At each end of a large transport vehicle, a junction box gathers the leads of lamps, scanners and stop buttons, and it needs a mount on a bare upright beam web 20 mm thick. The box has a foot of 304 x 70 mm, 4 mm thick, with two holes for M6 x 12 screws at 142 mm to either side of its middle; from that same middle, the vehicle's side frame begins 175 mm outboard. The box weighs under 1 kg, may be swapped in service from the front only, and six mounts are needed a year.

Tapping the web itself would mean drilling upright inside a finished frame. A small separate plate can have its threads cut in a jig, and is then welded on.

It is S235, laser cut to 320 x 90 mm. That is 8 mm longer than the box's foot at each end and 10 mm wider on each side, so the weld round its edge stays clear of the foot. Outboard, 15 mm remain to the side frame.

The thickness is 10 mm. An M6 x 12 screw passes the 4 mm foot and has 8 mm of thread left, so it ends inside the plate and never touches the web. The two threads, 284 mm apart, are the only features.

The part in FreeCAD (millimetres):

```python
"""Junction plate."""

import FreeCAD as App
import Part
from FreeCAD import Vector

JUNCTION_PLATE = (320, 90, 10)
JUNCTION_SCREWS = [(-142, 0), (142, 0)]

length, width, thickness = JUNCTION_PLATE
plate = Part.makeBox(length, width, thickness, Vector(-length / 2, -width / 2, 0))
screws = [Part.makeCylinder(6 / 2, thickness, Vector(x, y, 0)) for x, y in JUNCTION_SCREWS]

result = plate.cut(screws)
Part.show(result)
```
